Design the plain bearing for the drive end of a sewing head's main shaft. The hardened shaft is 11.96 mm across and turns at 3,500 a minute. It runs in two of these bearings, one each side of an eccentric that pushes a rod, and each sees up to about 1 kN, alternating. They sit in bores reamed to 16 mm in a grey iron bed, where 25 mm of length is free. Pumped oil arrives through a 5 mm drilling that meets the seat horizontally from behind, at the middle of the bearing's length. Yearly need: 600.

Oil comes under pressure, so a porous sintered bush would lose it through its wall. I choose solid phosphor bronze, which also stands an alternating load.

A length of 20 mm on the 12 mm bore gives 1,000 N / (20 × 12) = 4.2 MPa at worst, modest for oiled bronze, and stays within the 25 mm. The outside is 16.04 mm for a press fit in the 16 mm seat. The bore is reamed to 12 mm, 0.04 mm over the shaft, and pressing tends to close it, so it is checked in place and reamed in line if needed.

One 3 mm hole goes through the 2 mm wall at mid-length. It is smaller than the 5 mm drilling, so the two still meet if the bush goes in slightly turned. Chamfers of 0.4 mm on the outside help it start in the seat. It is turned, drilled and reamed from bar.

CAD program (CadQuery, mm):

```python
"""Main bush."""

import cadquery as cq

RUN = 0.04
DOWEL = 0.02
SHAFT = 12
BUSH_12 = 16

length = 20
edge = 0.4

bush = (
    cq.Workplane("XY")
    .circle((BUSH_12 + RUN) / 2)
    .extrude(length)
    .edges("%CIRCLE")
    .chamfer(edge)
    .faces(">Z")
    .workplane()
    .hole(SHAFT)
)

drill = (
    cq.Workplane("YZ", origin=(BUSH_12 / 2 + DOWEL, 0, 10))
    .circle(3 / 2)
    .extrude(-3)
)

result = bush.cut(drill)
```
